Under the first half of a food conveyor's belt, packs and belt need a flat surface to slide on, loaded with about 5 kg per metre. Measured from the start of the next bed section, the welded side beams end at 1,205 mm and the tail drum's axis is at 1,280; the drum is 96 mm across and its top is level with the sliding surface. The beams are nominally 500 mm apart but vary after welding. Their M6 bolts sit 28 mm below the surface, at 15, 925 and 955 mm on each side. 100 a year.

A flat sheet would sag along its length, so I fold both edges down and get a shallow channel. The 42 mm flanges stiffen it between bolts about 0.9 m apart and give the bolts a face to pull on.

Across the width, 2 mm of 304 sags about 1.5 mm under its own weight and 49 N per metre of belt and packs, if the flanges give no restraint. The belt can follow that.

The channel is 497 mm wide, 3 mm less than the nominal gap, so it still drops in when welding has drawn the beams together; shims fill what remains. It is 1,204 mm long, leaving 1 mm at the joint, and ends with the beams, clear of the drum. The six holes are slots with 3 mm of travel along the belt, so that the sheet can be set to its neighbour.

Laser cutting and two bends make it, with no welding to warp the surface.

The model, in build123d:

```python
"""Infeed bed."""

from build123d import *

CLEAR = {3: 3.4, 4: 4.5, 5: 5.5, 6: 6.6, 8: 9.0, 10: 11.0, 12: 13.5}
BELT_Z = 820
BELT_T = 2
HEAD_X = 850
TAIL_X = -1620
BED_X = (HEAD_X + TAIL_X) / 2
SIDE_GAP = 500
SIDE_L = HEAD_X - TAIL_X - 150
BED_T, BED_FLANGE, BED_JOINT_X, BED_BOLT_Z = 2, 42, -340, 790
BED_SEATS_X, BED_BOLT_PAIR = (-1280, BED_JOINT_X, 645), (-15, 15)
BED_SHIM_T = 1.5
BED_SLOT = 3
BED_GAP = 1
BED_W, BED_BOLTS_X = SIDE_GAP - 2 * BED_SHIM_T, [x + dx for x in BED_SEATS_X for dx in BED_BOLT_PAIR]


def rounded_polygon(points):
    """A face through (x, y) or (x, y, corner radius) points."""
    with BuildSketch() as sketch:
        with BuildLine():
            Polyline(*[p[:2] for p in points], close=True)
        make_face()
        for p in points:
            if len(p) > 2:
                fillet(sketch.vertices().sort_by_distance((p[0], p[1], 0))[0], p[2])
    return sketch.sketch


def folded(points, thickness, width):
    """Sheet bent along a line of (x, z) points that is its outer face, with the metal on the left; centred on Y."""
    ways = [(Vector(*b) - Vector(*a)).normalized() for a, b in zip(points, points[1:])]
    lefts = [Vector(-w.Y, w.X) for w in ways]
    shifts = [lefts[0], *((a + b) / (1 + a.dot(b)) for a, b in zip(lefts, lefts[1:])), lefts[-1]]
    turns = [0, *(a.cross(b).Z for a, b in zip(ways, ways[1:])), 0]
    outer = [(*p, thickness * (2 if t > 0 else 1)) if t else p for p, t in zip(points, turns)]
    inner = [(p[0] + s.X * thickness, p[1] + s.Y * thickness) for p, s in zip(points, shifts)]
    inner = [(*p, thickness * (1 if t > 0 else 2)) if t else p for p, t in zip(inner, turns)]
    with BuildPart() as sheet:
        extrude(Plane.XZ * rounded_polygon(outer + inner[::-1]), amount=width / 2, both=True)
    return sheet.part


BED_LINE = [(-BED_W / 2, BED_FLANGE), (-BED_W / 2, 0), (BED_W / 2, 0), (BED_W / 2, BED_FLANGE)]
BED_BOLT_DROP = BELT_Z - BELT_T - BED_BOLT_Z
INFEED_SPAN = (BED_X - SIDE_L / 2, BED_JOINT_X - BED_GAP)


def bed_bolts(start, end):
    return [x - (start + end) / 2 for x in BED_BOLTS_X if start < x < end]


def bed_sheet(start, end):
    """Drawn upside down, its length along Y: z = 0 is the sliding surface, y = 0 the middle of the length, and the next section lies toward +Y."""
    with BuildPart() as bed:
        add(folded(BED_LINE, BED_T, end - start))
        with BuildSketch(Plane.YZ):
            with Locations(*[(y, BED_BOLT_DROP) for y in bed_bolts(start, end)]):
                SlotCenterToCenter(BED_SLOT, CLEAR[6])
        extrude(amount=BED_W, both=True, mode=Mode.SUBTRACT)
    return bed.part


result = bed_sheet(*INFEED_SPAN)
```
